- Holds a robot's battery isolator and a brake release switch behind its removable rear panel, so that both stay on the frame.
- Datum: the inner side face of a corner post, and the inner face of the panel. The post has an 8 mm T-slot for M6 slot nuts, with its centre line 15 mm in from the panel.
- Isolator: M22 neck, body 44 mm across and 30 deep behind the sheet. Its centre is 55 mm from the post and 245 mm above the floor.
- Switch: M16 neck, with a nut 19 mm across flats behind. It is 55 mm from the post and 195 mm above the floor.
- Load: a hand pushing or pulling with 100 N.
- 50 a year.

Both switches look rearward and the post offers its side, so the bracket is an L with one bend. It is laser-cut from 3.04 mm 5052.

The face stands 0.5 mm behind the panel, so the panel never rests on it. It is 87 mm wide and reaches 32 mm past the switches' centre line, 10 beyond the isolator's body. The holes are 22.3 and 16.2 mm, set 50 mm apart by the given heights. That leaves about 17 mm between the isolator's body and the switch's nut.

The tab runs 26 mm forward along the post. Two M6 screws hold it, 110 mm apart, which makes the bracket 130 mm high and puts one screw above and one below the switches.

A push of 100 N acts about 50 mm from the bend. On 130 × 3.04 mm that is 25 MPa. Face and tab together bend about 0.3 mm at the isolator, so the face hardly gives when the isolator is turned.

The model, in FreeCAD:

```python
"""Isolator bracket.
x runs toward the post from the switches' centre line, 55 mm from it; y runs up from 230 mm above the floor;
z runs rearward from the face's rear side, which stands 0.5 mm inside the panel."""

import FreeCAD as App
import Part
from FreeCAD import Vector

SHEET = 3.04
CLEAR = {3: 3.4, 4: 4.5, 5: 5.5, 6: 6.6, 8: 9, 10: 11}
PROFILE = 30
HALF = PROFILE / 2
END_RAIL, SIDE_RAIL = 520, 550
INNER_X, INNER_Y = END_RAIL / 2, SIDE_RAIL / 2
RAIL_Y = INNER_Y + HALF
FRAME_Y = INNER_Y + PROFILE
STOP_HOLE = 16.2
SERVICE_X = 205
SERVICE_Y = FRAME_Y - 0.5
SERVICE_Z = 230
SERVICE_W = 130
SERVICE_TIP = 32
SERVICE_TAB = 26
SERVICE_HOLES = 110
ISOLATOR_Z = 245
ISOLATOR_HOLE = 22.3
RELEASE_Z = 195
SIDES = (-1, 1)


def folded(line):
    """Edge view of a bent 3.04 sheet from its middle line in x and z; the inside radius is one thickness."""
    start, corner, end = [Vector(x, 0, z) for x, z in line]
    u = (start - corner).normalize()
    v = (end - corner).normalize()
    centre = corner + (u + v) * (1.5 * SHEET)
    middle = (u + v).normalize()
    edges = []
    for d in (-SHEET / 2, SHEET / 2):
        r = 1.5 * SHEET - d
        a, b = centre - v * r, centre - u * r
        edges += [
            Part.makeLine(start + v * d, a),
            Part.Arc(a, centre - middle * r, b).toShape(),
            Part.makeLine(b, end + u * d),
        ]
    edges.append(Part.makeLine(start - v * (SHEET / 2), start + v * (SHEET / 2)))
    edges.append(Part.makeLine(end - u * (SHEET / 2), end + u * (SHEET / 2)))
    return Part.Face(Part.Wire(Part.sortEdges(edges)[0]))


SERVICE_LINE = [(-SERVICE_TIP, -SHEET / 2), (INNER_X - SERVICE_X - SHEET / 2, -SHEET / 2), (INNER_X - SERVICE_X - SHEET / 2, -SERVICE_TAB)]
openings = {ISOLATOR_HOLE: [(0, ISOLATOR_Z - SERVICE_Z)], STOP_HOLE: [(0, RELEASE_Z - SERVICE_Z)]}

profile = folded(SERVICE_LINE)
profile.translate(Vector(0, -SERVICE_W / 2, 0))
part = profile.extrude(Vector(0, SERVICE_W, 0))

cutters = []
for d, points in openings.items():
    for x, y in points:
        cutters.append(Part.makeCylinder(d / 2, SHEET + 2, Vector(x, y, -SHEET - 1)))
for s in SIDES:
    base = Vector(INNER_X - SERVICE_X - SHEET - 1, s * SERVICE_HOLES / 2, RAIL_Y - SERVICE_Y)
    cutters.append(Part.makeCylinder(CLEAR[6] / 2, SHEET + 2, base, Vector(1, 0, 0)))

result = part.cut(cutters)
Part.show(result)
```
